The back of a child's partial hand rests against this piece inside a hard prosthetic palm, all day, with loads such as a 2.5 kg bag on the knuckles. The palm's ceiling is part of a cylinder of 135 mm radius whose axis runs across the hand, 7 mm ahead of the wrist axis; it is about 30 mm wide before the sides turn down, and the hand's room ends 64.5 mm ahead of the wrist. A vent of 2.5 mm goes up through the ceiling on the hand's midline, 49 mm ahead of the wrist. The remaining hand is 50 mm wide and ends 55 mm beyond the wrist, and a year's work takes 12 pieces.

A soft layer has to lie flat on a ceiling that curves one way only, so a rectangle of sheet with one notch will do. It is laser cut from 3 mm foam, warmed and laid over a form with the ceiling's curve. No die is needed for 12 a year.

The piece is 28 mm wide, which keeps it on the cylindrical part; wider foam would have to bend two ways where the sides turn down. It runs from 2 to 52 mm ahead of the wrist, over nearly the whole length of the remaining hand. Its outer face has the ceiling's 135 mm radius and its inner face 132 mm, over an arc of 21.6 degrees.

With an unbroken front edge the foam would cover the palm's vent, whose far side lies 4.5 mm back from that edge along the curve. So the edge has a notch on the midline, 5 mm wide and 6 mm deep. It clears the vent by 1.5 mm at the back and 1.25 mm on each side, and opens it to the room ahead of the hand.

CAD program (build123d, mm):

```python
"""Palm liner. Curved about X, at the ceiling's centre; its rear edge is at the top."""

from math import acos, degrees, pi
from build123d import *

CEILING_R = 135
CEILING_Y = 7
FOAM_T, PALM_LINER_W, PALM_LINER_Y = 3, 28, (2, 52)
VENT_NOTCH = (5, 6)  # width and depth, in the middle of the front edge, under the palm's vent


def palm_liner_angles():
    return [degrees(pi / 2 - acos((y - CEILING_Y) / CEILING_R)) for y in PALM_LINER_Y]


first, last = palm_liner_angles()
with BuildPart() as part:
    with BuildSketch(Plane.XZ):
        with Locations((0, CEILING_R)):
            Rectangle(PALM_LINER_W, FOAM_T, align=(Align.CENTER, Align.MAX))
    revolve(axis=Axis((0, 0, 0), (-1, 0, 0)), revolution_arc=last - first)
    with Locations(Rot(first - last, 0, 0) * Pos(0, 0, CEILING_R)):
        Box(VENT_NOTCH[0], 2 * VENT_NOTCH[1], 4 * FOAM_T, mode=Mode.SUBTRACT)

result = part.part
```
